This part holds the upper end of a coil spring that presses a robot's wheel to the floor. It sits against the underside of a 4 mm steel bridge, which is the datum, and an M6 x 16 screw comes down through the bridge into it. The spring is 20 mm outside and 16.8 mm inside, of 1.6 mm wire, and its end coil rests 3 mm below the bridge. Between that seat and the lower one, the spring works at lengths from 54 to 74 mm and pushes with up to 41 N. It must not wander sideways or rub as the wheel bounces. Two go into each robot, 2,000 a year, for dusty indoor use.

The force is small, so the part only has to seat and centre the spring. It is turned from 25 mm aluminium bar in one chucking, which is quick and needs no tooling of its own.

A flange 24 mm across and 3 mm thick gives the 20 mm coil a full seat with 2 mm to spare all round. A spigot 15.5 mm across and 12 mm long stands inside the spring. It has 0.65 mm of play on each side, enough not to bind when the coils move but too little for the spring to slip off centre. It is far shorter than the 54 mm working length, so it can't touch the lower seat.

The M6 thread runs right through all 15 mm. The screw reaches 12 mm into it after the bridge, two diameters in aluminium. A small chamfer at the spigot's end eases the spring on.

CAD program (build123d, mm):

```python
"""Spring cap, drawn upside down: the face against the bridge lies on z = 0, and the spigot points up."""

from build123d import *

SPIGOT_D, SPIGOT_L, SPRING_CAP_D, SPRING_CAP_T = 15.5, 12, 24, 3
LEAD_IN = 0.4
CAP_STEPS = (SPRING_CAP_D, SPRING_CAP_T), (SPIGOT_D, SPIGOT_L)


def step_profile(steps):
    """Radius and height along a stepped shaft, with a chamfer at each end."""
    points, z = [], 0
    for d, length in steps:
        points += [(d / 2, z), (d / 2, z + length)]
        z += length
    first, last = points[0][0], points[-1][0]
    return [(first - LEAD_IN, 0), (first, LEAD_IN), *points[1:-1], (last, z - LEAD_IN), (last - LEAD_IN, z)]


def turned(profile):
    """A solid of revolution from (radius, height) points that rise from end to end."""
    with BuildPart() as p:
        with BuildSketch(Plane.XZ):
            Polygon((0, profile[0][1]), *profile, (0, profile[-1][1]), align=None)
        revolve(axis=Axis.Z)
    return p.part


with BuildPart() as p:
    add(turned(step_profile(CAP_STEPS)))
    Hole(3)

result = p.part
```
